Closes the strip between the last unit of a 19-inch rack and the cabinet's roof; the same piece, turned over, serves the floor.

- Datum: the cabinet's middle, the rail fronts, and the last unit's outer edge (height 0). Gear fills everything below 0.
- Roof at 56.5 mm. A foam strip 30 mm high and 20 mm deep goes between, to be squeezed by a third.
- Rail fronts lie flush with this piece, from 225 to 267 mm out, and end at 0 to 11 mm. A foam pad behind closes what is left open up to 21.5 mm.
- Beyond the rails, the side baffles' foam ends stand up to 21.5 mm, 30 mm high and 20 mm deep, and want about a quarter squeeze.
- Cabinet members begin 341 mm out at the nearest.
- Two brackets hold it by M5 screws, 202 mm out at height 24.5 mm.
- A hand may push it back with 100 N anywhere.
- 3,000 a year, RAL 9005.

I fold this from 2 mm S235, laser cut and powder coated. The face is 35 mm high and starts 1.5 mm above the gear. Its top flange, 20 mm deep, leaves 20 mm to the roof, so the foam gives up 10 of 30 mm. A shelf 50 mm deep stiffens the lower edge.

The face is notched from 223 mm outward to pass round the rails, and wings reach on to 340 mm, 1 mm short of the cabinet's members. Under each wing a foot 14 mm deep presses the side baffle's foam down by 7.5 mm, a quarter.

The notch leaves a neck only 15 mm high, so I check it. A push on the wing's tip has a lever of 117 mm. The neck and its flange form an angle, which bends askew, so its section modulus, with the fold's radius, counts as only about 132 mm³: 11,700 / 132 = 89 MPa in bending. At the wing's lower edge the push also twists the neck, with a lever of 21.5 mm. The neck's torsion constant is about 85 mm⁴, so that adds 2,150 × 2 / 85 = 51 MPa in shear. Together they make √(89² + 3 × 51²) = 125 MPa, just over half the yield of 235 MPa. The screw holes are 6.6 mm for M5, to take up scatter in rails and bends.

The part in FreeCAD (millimetres):

```python
"""Cross baffle, as it stands at the roof.

x is from the cabinet's middle, y goes up from the shelf's underside, 1.55 above the last unit, and z goes back from the front.
SHELF_Z, SIDE_END, SIDE_TOP and CROSS_SCREW_Z are heights from the cabinet's half height, where the last unit ends at 933.45.
"""

import math

import FreeCAD as App
import Part
from FreeCAD import Vector

RAIL_X = 267
T, BEND_R = 2, 2
BEND = BEND_R + T
RELIEF, EAR = 0.8, 8  # reliefs are slits, and flat ears fill the corners between flanges
TIP_R = 2
EDGE_BREAK = 0.3  # brushed onto all cut edges of the baffles, for hands, cables and the coat
FOAM_W, FOAM_D = 30, 20  # each is stuck to a flange of its own depth
HEIGHT = 2000
SIDE_END = 925
SIDE_TOP = SIDE_END + FOAM_W
SHELF_Z, SHELF_D = 935, 50  # the shelf clears the last unit by 1.5
CROSS_L, CROSS_NECK = 680, 446
CROSS_H = HEIGHT / 2 - FOAM_W - SHELF_Z
CORNER_H = SIDE_TOP - SHELF_Z
FOOT_X, FOOT_D = RAIL_X + T, 14  # a foot under each wing
FOOT_H = CORNER_H - FOAM_W / 4  # it squeezes the end seal by a quarter
CROSS_SCREW_X, CROSS_SCREW_Z = 202, 958
CROSS_HOLE = 6.6  # takes up the spacing of the rails and the scatter of the bends
CROSS_FLANGES = [
    ((-CROSS_L / 2, FOOT_H), (-FOOT_X, FOOT_H), FOOT_D), ((FOOT_X, FOOT_H), (CROSS_L / 2, FOOT_H), FOOT_D),
    ((CROSS_L / 2, CROSS_H), (-CROSS_L / 2, CROSS_H), FOAM_D), ((EAR - CROSS_NECK / 2, 0), (CROSS_NECK / 2 - EAR, 0), SHELF_D)]


def bend_placement(start, end):
    """The frame of a flange: x runs along its edge, y into the flat face."""
    run = Vector(*end) - Vector(*start)
    angle = math.degrees(math.atan2(run.y, run.x))
    return App.Placement(Vector(*start), App.Rotation(Vector(0, 0, 1), angle))


def bend_room(start, end, _):
    """What a flange takes from the flat face: its bend, and a relief slit at each end."""
    length = (Vector(*end) - Vector(*start)).Length
    slit_end = BEND + T / 2
    shoulder = slit_end - RELIEF / 2
    outline = Part.Wire([
        Part.makePolygon([Vector(length + RELIEF, shoulder), Vector(length + RELIEF, 0), Vector(-RELIEF, 0), Vector(-RELIEF, shoulder)]),
        Part.Arc(Vector(-RELIEF, shoulder), Vector(-RELIEF / 2, slit_end), Vector(0, shoulder)).toShape(),
        Part.makePolygon([Vector(0, shoulder), Vector(0, BEND), Vector(length, BEND), Vector(length, shoulder)]),
        Part.Arc(Vector(length, shoulder), Vector(length + RELIEF / 2, slit_end), Vector(length + RELIEF, shoulder)).toShape(),
    ])
    room = Part.Face(outline).extrude(Vector(0, 0, T))
    room.Placement = bend_placement(start, end)
    return room


def flange(start, end, depth):
    """A bend of 90 degrees and its leg, standing up from the flat."""
    length = (Vector(*end) - Vector(*start)).Length
    outer = BEND - BEND * math.sqrt(0.5)
    inner = BEND - BEND_R * math.sqrt(0.5)
    profile = Part.Wire([
        Part.Arc(Vector(0, BEND, 0), Vector(0, outer, outer), Vector(0, 0, BEND)).toShape(),
        Part.makePolygon([Vector(0, 0, BEND), Vector(0, 0, depth), Vector(0, T, depth), Vector(0, T, BEND)]),
        Part.Arc(Vector(0, T, BEND), Vector(0, inner, inner), Vector(0, BEND, T)).toShape(),
        Part.makePolygon([Vector(0, BEND, T), Vector(0, BEND, 0)]),
    ])
    leg = Part.Face(profile).extrude(Vector(length, 0, 0))
    tips = [
        edge for edge in leg.Edges
        if abs(edge.Length - T) < 1e-6 and all(abs(v.Z - depth) < 1e-6 for v in edge.Vertexes)]
    leg = leg.makeFillet(TIP_R, tips)
    leg.Placement = bend_placement(start, end)
    return leg


def cut_edges(part, thickness):
    """The edges where the two sides of a sheet meet its narrow cut faces."""
    def is_cut(face):
        return 2 * face.Area < thickness * sum(edge.Length for edge in face.Edges)

    rims = [edge for face in part.Faces if is_cut(face) for edge in face.Edges]
    sides = [edge for face in part.Faces if not is_cut(face) for edge in face.Edges]
    return [edge for edge in sides if any(edge.isSame(rim) for rim in rims)]


def cross_face():
    """The cross baffle's flat front: it is notched round the rails, and its wings reach over the side baffles."""
    right = [
        (CROSS_NECK / 2, 0), (CROSS_NECK / 2, CORNER_H), (FOOT_X, CORNER_H),
        (FOOT_X, FOOT_H), (CROSS_L / 2, FOOT_H), (CROSS_L / 2, CROSS_H)]
    left = [(-x, y) for x, y in reversed(right)]
    screw_y = CROSS_SCREW_Z - SHELF_Z
    outline = Part.makePolygon([Vector(x, y, 0) for x, y in right + left + right[:1]])
    face = Part.Face(outline).extrude(Vector(0, 0, T))
    for x in (-CROSS_SCREW_X, CROSS_SCREW_X):
        face = face.cut(Part.makeCylinder(CROSS_HOLE / 2, T, Vector(x, screw_y, 0)))
    for f in CROSS_FLANGES:
        face = face.cut(bend_room(*f))
    return face.removeSplitter()


part = cross_face()
for f in CROSS_FLANGES:
    part = part.fuse(flange(*f))
part = part.removeSplitter()

result = part.makeChamfer(EDGE_BREAK, cut_edges(part, T))
Part.show(result)
```
